At the back of a robot's elbow one part has to hold the arriving cable bundle and four M12 panel sockets, from which leads go forward through the hollow forearm joint. It screws to a flat lug, whose face is parallel to the joint's axis, 62 mm to the right of it as one looks forward, and turned away from it. The lug ends 26 below the axis, and the flank of a motor runs 32 to the left of the axis. Measure from the axis and from the plane of the sockets. Two M6 threads lie 37 below the axis, 14 and 38 behind that plane. The bundle comes in square to the lug, centred 18 above the axis and 48 behind the plane, in a split grommet for a 42 mm hole. Its cables, up to 10 mm thick, already carry plugs. The sockets face forward, grouped round the axis. They need 12.4 mm holes; bodies and plugs are 16 across and tightened by hand. Allow 50 N of push on a plug. Indoors, 400 yearly.

Two jobs in two planes at right angles: one sheet with one bend does both. S235, 2.66 mm thick, is cut by laser and folded.

The foot lies on the lug. It has two 6.6 mm holes and the 42 mm eye, with an 11 mm gap to its rear edge, because plugged cables must be laid in from the side. The flange stands up from it, 48 mm wide, and carries the sockets in a square of 24 mm centred on the joint's axis. That leaves 8 mm between the 16 mm plugs, enough to turn them one by one, and keeps the leads close to the axis, where they twist with least pull.

A 50 N push at the upper sockets acts about 71 mm from the bend. On a section of 48 x 2.66 mm that gives 63 MPa, so the flange needs no gusset.

The part in FreeCAD (millimetres):

```python
"""Elbow holder. The origin is the bend's outer corner, in the plane of the sockets and level with the joint's axis.
x points down, y to the rear, and z across to that axis, which lies at z = BACK_Y + SHEET. The foot's upper face meets the lug."""

import math

import FreeCAD as App
import Part
from FreeCAD import Vector

ELBOW_RISE = 150                        # from the elbow's pivot up to the forearm joint's axis
SHEET = 2.66
CLEAR = {3: 3.4, 4: 4.5, 5: 5.5, 6: 6.6, 8: 9, 10: 11, 12: 13.5}


def corners(x, y, at=(0, 0)):
    return [(at[0] + sx * x, at[1] + sy * y) for sx, sy in ((1, 1), (-1, 1), (-1, -1), (1, -1))]


COUPLER = 12
BACK_Y = 62
HOLDER_D = 62
HOLDER_GAP = 11
GROMMET = (34, 42, 47)
HOLDER_X, HOLDER_AT, HOLDER_LUG_SCREWS = 42, (90, 168), [(56, 113), (80, 113)]      # flange, grommet and screws, to the rear and up from the elbow's pivot; the grommet stays 35 clear of the robot's lower arm when the forearm is swung furthest up and back
SOCKET_STEP = 12                        # the four sockets on that flange, from the forearm joint's axis


def outline(points):
    """A polygon; a third number rounds that corner."""
    spots = [Vector(p[0], p[1], 0) for p in points]
    runs = []                           # each corner's points: one if sharp, or an arc's start, middle and end
    for i, p in enumerate(points):
        corner = spots[i]
        if len(p) < 3:
            runs.append([corner])
            continue
        r = p[2]
        back = (spots[i - 1] - corner).normalize()
        ahead = (spots[(i + 1) % len(spots)] - corner).normalize()
        half = back.getAngle(ahead) / 2
        inward = (back + ahead).normalize()
        reach = r / math.tan(half)
        runs.append([corner + back * reach, corner + inward * (r / math.sin(half) - r), corner + ahead * reach])
    edges = []
    for i, run in enumerate(runs):
        edges.append(Part.LineSegment(runs[i - 1][-1], run[0]).toShape())
        if len(run) == 3:
            edges.append(Part.Arc(*run).toShape())
    return Part.Face(Part.Wire(edges))


def prism(sketch, z0, z1):
    return sketch.translated(Vector(0, 0, z0)).extrude(Vector(0, 0, z1 - z0))


def pierced(flat, *holes):
    """A flat with round holes, each given as (diameter, places)."""
    for d, spots in holes:
        for x, y in spots:
            flat = flat.cut(Part.makeCylinder(d / 2, SHEET + 2, Vector(x, y, -1)))
    return flat


def with_eye(flat, grommet, at, gap):
    """The hole for a grommet, and a gap from it out to the edge."""
    flat = pierced(flat, (grommet[1], [at]))
    return flat.cut(Part.makeBox(gap, 50, SHEET + 2, Vector(at[0] - gap / 2, at[1], -1)))


def angle(t, span, foot, flange):
    """Sheet with one square bend along x, whose outer corner is the origin. The foot lies toward +y; the flange stands up, and its sketch's y is its height."""
    x0, x1 = span
    section = Part.Face(Part.makePolygon([
        Vector(x0, 2 * t, 0), Vector(x1, 2 * t, 0), Vector(x1, 2 * t, t), Vector(x0, 2 * t, t), Vector(x0, 2 * t, 0)]))
    bend = section.revolve(Vector(0, 2 * t, 2 * t), Vector(-1, 0, 0), 90)
    upright = App.Placement(Vector(0, t, 0), App.Rotation(Vector(1, 0, 0), 90))
    return foot.multiFuse([bend, flange.transformed(upright.toMatrix())]).removeSplitter()


def on_holder(x, z):
    """Turns a place measured from the elbow's pivot into one on the foot."""
    return ELBOW_RISE - z, x - HOLDER_X


HOLDER_SOCKETS = corners(SOCKET_STEP, SOCKET_STEP, (0, BACK_Y + SHEET))


def elbow_holder_sheet():
    """Its foot holds the cable bundle, its flange the four sockets."""
    (x, y), r, half, bend = on_holder(*HOLDER_AT), HOLDER_D / 2, 2 * SOCKET_STEP, 2 * SHEET
    low, wide = (v + 9 for v in on_holder(*HOLDER_LUG_SCREWS[1]))
    foot = prism(outline([(x - r, bend, 10), (low, bend, 3), (low, wide, 6), (x + r / 2, y + r, 20), (x - r, y + r, r - 2)]), 0, SHEET)
    foot = with_eye(pierced(foot, (CLEAR[6], [on_holder(*at) for at in HOLDER_LUG_SCREWS])), GROMMET, (x, y), HOLDER_GAP)
    top = BACK_Y + SHEET + half
    flange = prism(outline([(-half, bend), (half, bend), (half, top, 6), (-half, top, 6)]), 0, SHEET)
    return angle(SHEET, (-half, half), foot, pierced(flange, (COUPLER + 0.4, HOLDER_SOCKETS)))


result = elbow_holder_sheet()
Part.show(result)
```
